The grinding head of a floor robot rolls 3 degrees each way on a 50 mm shaft. Design the housing that holds the shaft's two bearings in the lifting carrier.

Positions are along the shaft, forward from the rear face of the carrier's rear plate. The two plates stand at 0 to 15 and 80 to 95 mm, and have 80.2 mm bores in line. The bearings are graphite-plugged bronze bushes, 55 mm outside and 35 mm long, with flanges 66 mm across and 2.5 mm thick; they are pressed in from both ends. The head hangs forward on the shaft: 405 kg, acting at 395 mm. A retaining washer on the shaft ends at −7.8, and the head's yoke begins at +103. Both turn with the shaft and mustn't bind. Concrete dust is everywhere. 100 a year.

The overhung head sets the length, because the bushes must be as far apart as the space allows. Between washer and yoke there are 110.8 mm. Two flanges take 5, so a sleeve of 105 mm leaves 0.8 mm of end play.

The bush middles are then 70 mm apart, at 12.5 and 82.5 mm. The front one carries 3.97 kN × (395 − 12.5) / 70 = 21.7 kN, which is 12 MPa on 50 × 35 mm of bronze. That is moderate for a slow, small swing. The bushes run dry on their graphite, so the sleeve needs no grease hole.

I turn it from S355, which welds well to the carrier plates. The outside is 79.8 mm, for an easy fit in the 80.2 mm bores, and the ends stand 5 mm beyond the plates to leave a ledge for the welds. The bore runs straight through at 55 mm, so both bush seats can be cut in one pass and in line. That pass comes after welding, because the welds lie round the seats and would pull them out of true: the sleeve is welded in with a bore of 53 mm, then bored to 55 H7 as drawn, and only then are the bushes pressed in. The wall is 12.4 mm.

The part in FreeCAD (millimetres):

```python
"""Roll sleeve. z runs forward along the shaft; the rear face of the carrier's rear plate is at z = 110."""

import FreeCAD as App
import Part
from FreeCAD import Vector

SLEEVE_OUT, SLEEVE_IN = 79.8, 55  # diameters
start, end = 105, 210
edge = 0.5

base = Vector(0, 0, start)
skin = Part.makeCylinder(SLEEVE_OUT / 2, end - start, base)
core = Part.makeCylinder(SLEEVE_IN / 2, end - start, base)
round_piece = skin.cut(core)

# the edges that stand out are chamfered
rims = [e for e in round_piece.Edges if isinstance(e.Curve, Part.Circle)]
round_piece = round_piece.makeChamfer(edge, rims)

result = round_piece
Part.show(result)
```
